Twenty a year of a small carrier for suction cups. Three sprung stems hang from it in a row, at 85 mm pitch. Each has an M16 thread, held by a 22 mm hexagon collar below and a 22 mm nut above, and each must shift up to 5 mm either way along the row when the gripper is set up. The carrier rests on two crossbars, 20 mm wide, with M6 threads 42.5 mm to each side of the middle stem. A cup pulls with 24 N at most.

The stems have to slide along one line, so the carrier is a flat strip with three slots. Each slot is 16.5 mm wide and 28 mm long, which lets an M16 stem move 6 mm either way. The nut and collar, 22 mm across, bridge the slot.

The strip is 36 mm wide, so almost 10 mm of metal stays beside each slot, and 214 mm long, which leaves 8 mm beyond the outer ones. Two 6.6 mm holes between the slots take the M6 screws. The outer stems hang only 42.5 mm from a screw: 24 N there makes 1 N m, which 6 mm of aluminium hardly notices.

Slots, holes and outline come off the laser in one go. The strip needs no folding or threads, only its cut edges broken by 0.3 mm on both faces, so that nut and collar sit flat and nobody is cut when shifting the stems, and then anodising. The program draws the edges square.

The part in CadQuery (millimetres):

```python
"""Stem bar."""

import cadquery as cq

STEM_Y = (490, 575, 660)
BAR_Y = (532.5, 617.5, 1080)
STEM_BAR_T = 6
THREAD = {4: (0.7, 4.5, 8, 7, 3, 7, 3.2), 5: (0.8, 5.5, 9.5, 8.5, 4, 8, 4.7), 6: (1, 6.6, 11, 10, 5, 10, 5.2),
          8: (1.25, 9, 14, 13, 6, 13, 6.8), 10: (1.5, 11, 18, 16, 8, 16, 8.4)}
CLEAR = {d: row[1] for d, row in THREAD.items()}

result = (
    cq.Workplane("XY")
    .box(36, STEM_Y[2] - STEM_Y[0] + 44, STEM_BAR_T, centered=(True, True, False))
    .edges("|Z")
    .fillet(8)
    .faces(">Z")
    .workplane(origin=(0, 0, 0))
    .pushPoints([(0, y - STEM_Y[1]) for y in STEM_Y])
    .slot2D(28, 16.5, 90)
    .cutThruAll()
    .faces(">Z")
    .workplane(origin=(0, 0, 0))
    .pushPoints([(0, y - STEM_Y[1]) for y in BAR_Y[:2]])
    .hole(CLEAR[6])
)
```
